Two syringe pumps lie side by side on a small robot, each the other turned half round about the body's vertical centre line; this part holds both on their servos. From that line at servo-shaft height, x fore and aft, the first pump has a 35 mm barrel at y -25, z 43, with a 43 x 39 x 2 mm finger flange from x -33. Its rack's back, 28 x 4.6 mm, spans y -29 to -1 from z 16.9 up, with teeth below from y -10.6 to -2.6. The servo's M2 flange holes are at x ±4 and ±12, z 13.5, on a face at y -47. The rack travels 124 mm between stops at x ±39, and trips 20 x 10 mm switches at x ±42, y -43. The plunger's 54 N acts 19 mm above the tooth line. A cap clamps the barrels from above. Two a year, indoors.

Barrels must drop in from above, so the part ends 1 mm below their axes and the cap closes on them. It is printed upright in PLA, with the barrel seats facing up and support under the rails.

Two 8 mm end walls carry the barrels. A 2.4 mm slot in the wall grips each finger flange and takes the thrust, and two sills of 12 x 4.4 mm tie the walls together.

The plunger's push also tips the rack: 54 N × 19 mm is 1.0 N m. T-slot guides at both ends, 71 mm apart, answer it with 14 N each. They carry the rack on its back, with 0.2 mm play at each side, and leave the teeth free. Their outer faces at x ±39 are the stops.

Tabs 3 mm thick screw to the servo flanges. The switches hang under ledges with slots that allow 1 mm of setting each way, and channels keep their nuts from turning.

CAD program (CadQuery, mm):

```python
"""Cradle. z = 0 is the floor; the brief's datum, the height of the servo shafts, is z = 111."""

import cadquery as cq

LEAD_IN = 0.4
M2_CLEAR = 2.4
SLOT_PLAY = 0.2  # each side, where a piece is pushed into a printed slot
INSERT_M25 = (3.5, 4)
SERVO_W = 32
SERVO_T = 32
SERVO_PITCH = 8
SERVO_ROWS = 27
HORN_D = 22
HORN_FACE = 37
SERVO_Z = 111
FRAME_L = 71
FRAME_W = 100
FRAME_BOTTOM = 128.5
END_WALL, POST, RAIL_H, RAIL_W, SPLIT_GAP = 8, 5, 4.4, 5, 2
TAB_T, TAB_L, TAB_BOTTOM = 3, (42, 31), 121.7
CHEEK_T, SEAT_L, SILL_W = 2.2, 32, 12  # the cradle's two sills tie its end walls against the syringes' thrust
GUIDE_X, GUIDE_WALL, GUIDE_PLAY, SIDE_PLAY = (32, 39), 2.5, 0.3, 0.2  # rack guides
GUIDE_FLOOR, TOOTH_ROOM = 2, (0.4, 1)  # the teeth pass free: room beside and under them
CAP_SCREWS = [(-32, 1.5), (32, -1.5)]  # each beside a barrel's flange
SERVO_Y = -FRAME_W / 2 + TAB_T  # the near servo's back flange
TEETH = 18
PITCH_D = 29.6
FACE = 10.5
MODULE = PITCH_D / TEETH
HORN_RECESS = 1.5
RACK_TOP = 132.5
RACK_W = 28
RACK_FACE = 8
RUNNER = 1.6
RACK_INNER = SERVO_Y + HORN_FACE - HORN_RECESS + FACE  # the near rack's inner side, flush with the pinion
RACK_OUTER = RACK_INNER - RACK_W
TEETH_Y = (RACK_INNER - RUNNER - RACK_FACE, RACK_INNER - RUNNER)
PITCH_Z = SERVO_Z + PITCH_D / 2
RACK_BOTTOM, RUNNER_Z = PITCH_Z - MODULE, PITCH_Z + 1.25 * MODULE
SYRINGE_Y, SYRINGE_Z = 25, 154  # spacing across the body
BARREL_D = 35
BARREL_MOUTH = -33
GRIP_L, GRIP_W, GRIP_TIP, GRIP_T = 43, 39, 16, 2  # the barrel's finger flange lies across, in the end wall
STEM_W = 25
STEM_RIB = 1.6
SWITCH_PITCH = 9.5  # between the mounting holes
SWITCH_TRIPS, SWITCH_SOLID = 14.78, 13.96  # the roller's top above the holes
SWITCH_PRESSED = (SWITCH_TRIPS + SWITCH_SOLID) / 2  # the rack's side play leaves a cam between 14.17 and 14.62
SWITCH_X, SWITCH_Y = 42, RACK_OUTER - SWITCH_PRESSED  # the lever points away from the frame
LEDGE = (51.5, 48.5)  # how far it reaches in x and y; its inner edge guides the rack right over the roller
SWITCH_ADJUST, NUT_CHANNEL = 1, (4.2, 2)  # each switch is set in slots, toward the cam or away


def block(x, y, z):
    """A box between two limits on each axis."""
    return cq.Workplane(origin=(sum(x) / 2, sum(y) / 2, sum(z) / 2)).box(abs(x[1] - x[0]), abs(y[1] - y[0]), abs(z[1] - z[0]))


def about(half, middle=0):
    return middle - half, middle + half


def frame_half(z):
    """The two end walls of cradle or cap, between two heights, with the posts of the side windows."""
    walls = cq.Workplane()
    for side in (-1, 1):
        walls = walls.union(block((side * FRAME_L / 2, side * (FRAME_L / 2 - END_WALL)), about(FRAME_W / 2 - TAB_T), z))
        walls = walls.union(block((side * FRAME_L / 2, side * (FRAME_L / 2 - POST)), about(FRAME_W / 2), z))
    return walls


def barrel_seats(body):
    """Behind each barrel's mouth the end wall closes round the stem and guides it: the upright ribs in a slot, the level ones in the gap under the cap."""
    for turn in (1, -1):
        mouth = (turn * BARREL_MOUTH, -turn * SYRINGE_Y, SYRINGE_Z)
        barrel = cq.Workplane("YZ", origin=mouth).circle(BARREL_D / 2).extrude(turn * FRAME_L)
        slot = (
            cq.Workplane("YZ", origin=mouth)
            .rect(STEM_RIB + 2 * GUIDE_PLAY, STEM_W + 4 * GUIDE_PLAY)
            .extrude(-turn * END_WALL)
        )
        lead_in = (
            cq.Workplane("YZ", origin=mouth)
            .polygon(4, STEM_RIB + 2 * GUIDE_PLAY + SPLIT_GAP + 2 * LEAD_IN)
            .extrude(-turn * END_WALL)
        )
        body = body.cut(barrel).cut(slot).cut(lead_in)
    return body


def grip_outline(play=0):
    """The barrel's finger flange, its ears along y."""
    points = [(GRIP_TIP / 2 + play, GRIP_L / 2 - 2), (GRIP_W / 2 - 2, 8), (GRIP_W / 2 - 2, -8), (GRIP_TIP / 2 + play, 2 - GRIP_L / 2),
              (-GRIP_TIP / 2 - play, 2 - GRIP_L / 2), (2 - GRIP_W / 2, -8), (2 - GRIP_W / 2, 8), (-GRIP_TIP / 2 - play, GRIP_L / 2 - 2)]
    return (
        cq.Sketch()
        .rect(GRIP_TIP + 2 * play, GRIP_L + 2 * play)
        .vertices()
        .fillet(3)
        .reset()
        .circle(GRIP_W / 2 + play)
        .polygon(points + points[:1])
        .clean()
    )


def grip_slots(body):
    for side in (-1, 1):
        plane = cq.Plane((-side * (BARREL_MOUTH + GRIP_T / 2), side * SYRINGE_Y, SYRINGE_Z), (0, 0, 1), (1, 0, 0))
        body = body.cut(cq.Workplane(plane).placeSketch(grip_outline(GUIDE_PLAY)).extrude(GRIP_T / 2 + SLOT_PLAY, both=True))
    return body


SWITCH_SCREWS = [(x, SWITCH_Y) for middle in about(SWITCH_X) for x in about(SWITCH_PITCH / 2, middle)]
SWITCH_NUT_Z = FRAME_BOTTOM + RAIL_H - NUT_CHANNEL[1]

top, rail = SYRINGE_Z - SPLIT_GAP / 2, (FRAME_BOTTOM, FRAME_BOTTOM + RAIL_H)
back_y, back_z = (RACK_OUTER - SIDE_PLAY, RACK_INNER + SIDE_PLAY), (RUNNER_Z - GUIDE_PLAY, RACK_TOP + GUIDE_PLAY)
teeth_y, teeth_z = (TEETH_Y[0] - TOOTH_ROOM[0], TEETH_Y[1] + TOOTH_ROOM[0]), (RACK_BOTTOM - TOOTH_ROOM[1], RUNNER_Z)

cradle = frame_half((FRAME_BOTTOM, top))
for turn in (1, -1):  # the near pump's half, then the same turned about the middle
    span = lambda a, b: (turn * a, turn * b)
    cradle = cradle.union(block(about(FRAME_L / 2), span(-FRAME_W / 2, SILL_W - FRAME_W / 2), rail))
    tab = (
        cq.Workplane("XZ", origin=(0, -turn * (FRAME_W - TAB_T) / 2, 0))
        .polyline([(-TAB_L[0] / 2, FRAME_BOTTOM), (-TAB_L[1] / 2, TAB_BOTTOM), (TAB_L[1] / 2, TAB_BOTTOM), (TAB_L[0] / 2, FRAME_BOTTOM)])
        .close()
        .pushPoints([(SERVO_PITCH * (i - 1.5), SERVO_Z + SERVO_ROWS / 2) for i in range(4)])
        .circle(M2_CLEAR / 2)
        .extrude(TAB_T / 2, both=True)
        .edges("|Y")
        .edges("<Z")
        .fillet(3)
    )
    cradle = cradle.union(tab)
    cradle = cradle.union(block(about(SEAT_L / 2), span(SERVO_Y, RAIL_W - FRAME_W / 2), (SERVO_Z + SERVO_W / 2, FRAME_BOTTOM)))  # seat on the servo
    cheek = SERVO_Y + SERVO_T + SLOT_PLAY  # runs from guide to guide under the rack, and takes the servo's front flange
    cradle = cradle.union(block(about(GUIDE_X[0]), span(cheek, cheek + CHEEK_T), (SERVO_Z + HORN_D / 2 + 0.5, back_z[0] - GUIDE_PLAY)))
    cradle = cradle.union(block(span(*GUIDE_X), about(GUIDE_WALL - back_y[0]), (teeth_z[0] - GUIDE_FLOOR, back_z[1])))  # guide, and stop for both racks
    for side in (-1, 1):  # a ledge for each limit switch
        cradle = cradle.union(block(span(side * FRAME_L / 2, side * LEDGE[0]), span(-LEDGE[1], back_y[0]), rail))

for turn in (1, -1):
    for y, z in ((back_y, back_z), (teeth_y, teeth_z)):  # a T-slot, whose shoulders carry the back; greased with PTFE
        cradle = cradle.cut(block(about(GUIDE_X[1]), [turn * v for v in y], z))
    for x in about(GUIDE_X[1]):
        lead_in = cq.Workplane().box(2 * LEAD_IN, back_y[1] - back_y[0], 2 * LEAD_IN).rotate((0, 0, 0), (0, 1, 0), 45)
        cradle = cradle.cut(lead_in.translate((x, turn * sum(back_y) / 2, back_z[0])))
    for x in about(LEDGE[0]):
        lead_in = cq.Workplane().box(2 * LEAD_IN, 2 * LEAD_IN, RAIL_H).rotate((0, 0, 0), (0, 0, 1), 45)
        cradle = cradle.cut(lead_in.translate((x, turn * back_y[0], sum(rail) / 2)))
    for x, y in SWITCH_SCREWS:  # channels, open to the side, that keep the nuts from turning
        cradle = cradle.cut(block(about(NUT_CHANNEL[0] / 2, x), (-turn * FRAME_W / 2, turn * (y + SWITCH_ADJUST + NUT_CHANNEL[0] * 0.6)), (SWITCH_NUT_Z, rail[1])))

cradle = cradle.cut(
    cq.Workplane(origin=(0, 0, FRAME_BOTTOM))
    .pushPoints([(x, turn * y) for turn in (1, -1) for x, y in SWITCH_SCREWS])
    .slot2D(2 * SWITCH_ADJUST + M2_CLEAR, M2_CLEAR, 90)
    .extrude(RAIL_H)
)
cradle = barrel_seats(cradle)
cradle = grip_slots(cradle)
cradle = cradle.cut(
    cq.Workplane(origin=(0, 0, top))
    .pushPoints(CAP_SCREWS)
    .circle(INSERT_M25[0] / 2)
    .extrude(-(INSERT_M25[1] + 2))
)

result = cradle
```
